On the left flank of a robot's base two shells meet in an upright seam beside the drive wheel. This part bridges the seam, gives the flat flank the look of a wheel arch and takes the scuffs at door frames.

Datum: y forward from the wheel's axle, z up from the floor, depth out from the front shell's flat wall (mm).
1. The seam is at y -60. The front shell, 2.7 thick, carries the part; the rear one lies up to 2.4 behind the same plane and must stay free to come off.
2. The front shell has three 3.4 holes, at (y -45, z 165), (45, 165) and (60, 82), reached from inside. No screw may show outside.
3. Bumpers begin at y ±102. The shells' lower edge is at z 46, and the wall curves away above z 213.
4. Depth is at most 11.5, so that the bumpers touch first.
5. Wiped daily with disinfectant. 1,000 a year.

It needs a clean outer face with hidden screw points behind it, which suits a moulding; I take ABS with a 2.5 mm wall.

The outline is an arch of about 101 mm radius centred at z 104, with straight sides down to z 50. It fits between the bumpers with 0.9 mm at each end, and laps the seam by 41 mm. From a 1 mm land on the wall the rim slopes in to a face of 80 mm radius, 11 mm out. That slope lets a door frame slide off, and lets the part leave the mould without slides. A panel sunk by 1.5 mm breaks up the large face.

Three 6 mm bosses stand on the wall at the given holes, cored for 2.9 mm screws from inside: the upper two 7.7 mm deep, the lower one, behind the sunk panel, 7.0 mm. A 9.5 mm screw goes 6.8 mm in, so it doesn't reach the face. All three are on the front shell, so the rear shell comes off without touching this part.

CAD program (CadQuery, mm):

```python
"""Left wheel cover. x runs backward from the wheel's axle, y up from the floor, and z out from the front shell's wall."""

import math
import cadquery as cq

WALL = 2.5  # moulded shells
DRAFT, INSIDE_R = 1, 0.7
PILOT = {2.9: 2.3, 3.5: 2.8, 4.2: 3.3}  # pilot holes of screws for plastics
ARCH_R, ARCH_FACE_R, ARCH_PANEL_R, ARCH_Z, ARCH_HIGH, ARCH_BOTTOM = 101, 80, 71, 104, 11, 50
ARCH_SCREWS = [(-45, 165), (45, 165), (60, 82)]


def tan(degrees):
    return math.tan(math.radians(degrees))


def boss(centres, d, high, screw, deep):
    """Drafted bosses that stand on z = 0 and widen towards their roots; cored for a screw."""
    core = [(PILOT[screw] / 2, 0), (PILOT[screw] / 2 - deep * tan(0.6), deep), (0, deep)]
    one = (
        cq.Workplane("XZ")
        .polyline([*core, (0, high), (d / 2 + high * tan(DRAFT), high), (d / 2, 0)])
        .close()
        .revolve(360, (0, 0, 0), (0, 1, 0))
        .val()
    )
    return cq.Workplane("XY").pushPoints(centres).eachpoint(lambda loc: one.moved(loc))


def arch(w, radius, bottom):
    return (
        cq.Workplane("XY", origin=(0, 0, w))
        .moveTo(-radius, ARCH_Z)
        .lineTo(-radius, bottom)
        .lineTo(radius, bottom)
        .lineTo(radius, ARCH_Z)
        .threePointArc((0, ARCH_Z + radius), (-radius, ARCH_Z))
        .close()
        .val()
    )


def wheel_cover_body(wall=0, past=0):
    land = 1
    flare = (ARCH_R - ARCH_FACE_R) / (ARCH_HIGH - land)
    inset = wall * math.hypot(1, flare)
    rows = [(w, ARCH_R - inset - (w - land) * flare) for w in (-past if wall else land, ARCH_HIGH - wall)]
    rows = ([] if wall else [(0, ARCH_R + 0.1)]) + rows
    body = cq.Solid.makeLoft([arch(w, r, ARCH_BOTTOM + wall + w * tan(5)) for w, r in rows], True)
    sunk = [
        arch(
            w,
            ARCH_PANEL_R + 0.4 * wall + w + wall - ARCH_HIGH,
            ARCH_BOTTOM + 16 - 0.4 * wall - w - wall + ARCH_HIGH,
        )
        for w in (ARCH_HIGH - wall - 1.5, ARCH_HIGH - wall + 1)
    ]
    return (
        cq.Workplane(obj=body)
        .clean()
        .edges(">Z")
        .fillet(WALL + INSIDE_R - wall)
        .cut(cq.Workplane(obj=cq.Solid.makeLoft(sunk, True)))
    )


def make_wheel_cover():
    """The right side's cover, with x forward; it is mirrored below. z = 0 lies on the front shell's wall."""
    return (
        wheel_cover_body()
        .cut(wheel_cover_body(WALL, 1))
        .union(boss(ARCH_SCREWS, 6, ARCH_HIGH - WALL, 2.9, ARCH_HIGH - WALL - 0.8))
    )


result = make_wheel_cover().mirror("YZ")
```
